An aluminium pump rotor hangs over a column of magnets. The shaft carries it, floating, at 22,020 rpm. Depths run down from the rotor's seating face.

- Rotor: pilot Ø32.03 x 12 mm, eight M6 bolts on Ø59 reaching 9.3 mm deep. It warms by 80 K. No gas may pass up through the bolt holes.
- Fixed retainer: from 17.8 mm down, opening Ø70.
- Upper touchdown bearing: bore Ø50, 21.8 to 37.8 mm down, 0.15 mm clear all round. The shaft is lowered through it with its rings on.
- Rings: bore Ø34 (bonded magnet Ø34.1), outside up to Ø48, stacked from 40 to 216 mm.
- Fixed magnet: bore Ø34, from 225 to 248 mm.
- Thrust disc: bore Ø18, from 248.4 to 282.5 mm, then an M16 x 1.5 nut 16.5 mm long.
- A 5 ms jam of shaft, rings and disc: 0.0015 kg m² x 2,306 / 0.005 = 690 N m at the rotor joint.
- 400 a year.

The rotor joint must stay centred when hot. A steel spigot inside aluminium would work loose, so the shaft has the socket. Its Ø32 bore grips the pilot, and 80 K tightens it by 32 x 80 x 12e-6 = 0.03 mm.

The socket needs a head, Ø74 x 16 mm. Its eight M6 holes are 13 mm deep and blind, so they open no path for gas. In a jam each bolt carries 690 / (8 x 0.0295) = 2.9 kN. Two Ø2.5 holes vent the space under the pilot.

Below the head, the seats step down, so the rings slide on from below:

- Ø49.7 touchdown journal.
- Ø34.04 seat, 0.04 mm tight in the Ø34 rings.
- Ø32 neck, 1 mm clear of the fixed magnet.
- Ø17.99 stub for the disc, then the thread.

I turn it from 42CrMo4, harden it for landings and grind the seats. Undercuts 0.6 mm deep at the two ring and disc shoulders let the wheel run out. Nickel plating protects it from process gas.

CAD program (OpenSCAD, mm):

```openscad
// Shaft. The bolt holes are blind, so that no gas passes from the foreline side to the inlet

$fn = 96;
eps = 0.01;

SEAT_Z = 364;
BOLT_CIRCLE = 59;
ROTOR_BOLTS = 8;
BOLT_DEPTH = 13;
HEAD_R = 37;
HEAD_T = 16;
PILOT_R = 16;
PILOT_H = 12;
VENT_D = 2.5;
COLUMN_TOP = 342;
SHAFT_R = 17;
STUB_R = 9;
SENSOR_H = 10;
RADIAL_H = 28;
MOTOR_H = 32;
SHORT_GAP = 10;
LONG_GAP = 22;
OVERHANG = 2;
UPPER_YOKE_H = 20;
LOWER_YOKE_H = 26;
STUB_PLAY = 0.005;
DISC_T = 8;
NUT_H = 16.5;
MAGNET_GAP = 0.4;
RADIAL_PLAY = 0.15;
END_PLAY = 0.2;
SHRINK = 0.02;
UPPER_BEARING = [25, 40, 16];
RELIEF_R = 0.6;
RELIEF_W = 2.5;
RELIEF_RAMP = 1.5;
SHIM_T = 0.5;
UPPER_SENSOR_Z = COLUMN_TOP - 20 - SENSOR_H;
UPPER_CORE_Z = UPPER_SENSOR_Z - SHORT_GAP - RADIAL_H;
MOTOR_Z = UPPER_CORE_Z - LONG_GAP - MOTOR_H;
LOWER_CORE_Z = MOTOR_Z - LONG_GAP - RADIAL_H;
LOWER_SENSOR_Z = LOWER_CORE_Z - SHORT_GAP - SENSOR_H;
JOURNAL_Z = UPPER_SENSOR_Z + SENSOR_H + OVERHANG;
FOOT_Z = LOWER_SENSOR_Z - 14;
DISC_Z = FOOT_Z - UPPER_YOKE_H - MAGNET_GAP;
LOWER_YOKE_Z = DISC_Z - DISC_T - MAGNET_GAP;
HOLDER_Z = LOWER_YOKE_Z - LOWER_YOKE_H;
NUT_Z = HOLDER_Z + SHIM_T - END_PLAY;

// A hole that runs down -z from the origin
module drill(d, depth) {
    translate([0, 0, -depth])
        cylinder(d = d, h = depth + eps);
}

// A rounded undercut at a shoulder, where the grinding wheel runs out
function relief(r, z) = [
    for (a = [90:7.5:180]) [r + RELIEF_R * cos(a), z - RELIEF_R + RELIEF_R * sin(a)],
    [r - RELIEF_R, z - RELIEF_W + RELIEF_RAMP],
    [r, z - RELIEF_W]
];

journal = JOURNAL_Z - SEAT_Z;
seat = LOWER_SENSOR_Z - OVERHANG - SEAT_Z;
disc = DISC_Z - SEAT_Z;
nut = NUT_Z - SEAT_Z;
journal_r = UPPER_BEARING[0] - RADIAL_PLAY;
stub_r = STUB_R - STUB_PLAY;
end = nut - NUT_H + 0.5;
floor_z = -PILOT_H - 3;

difference() {
    rotate_extrude()
        polygon([
            [0, floor_z - 2], [8, floor_z - 2], [8, floor_z], [PILOT_R, floor_z],
            [PILOT_R, -1], [PILOT_R + 1, 0],
            [HEAD_R, 0], [HEAD_R, -HEAD_T], [26, -HEAD_T], [journal_r, -HEAD_T - 2],
            [journal_r, journal], each relief(SHAFT_R + SHRINK, journal),
            [SHAFT_R + SHRINK, seat], [16, seat - 3],
            [16, disc], each relief(stub_r, disc),
            [stub_r, nut + 4], [6.8, nut + 4], [6.8, nut + 1], [8, nut + 1],
            [8, end + 1.2], [6.8, end], [0, end]
        ]);

    for (k = [0:ROTOR_BOLTS - 1])
        rotate([0, 0, k * 360 / ROTOR_BOLTS])
            translate([BOLT_CIRCLE / 2, 0, 0])
                drill(6, BOLT_DEPTH);

    for (a = [0, 180])
        rotate([0, 0, 180 / ROTOR_BOLTS + a])
            translate([HEAD_R, 0, -PILOT_H - 1])
                rotate([0, 90, 0])
                    drill(VENT_D, 23);
}
```
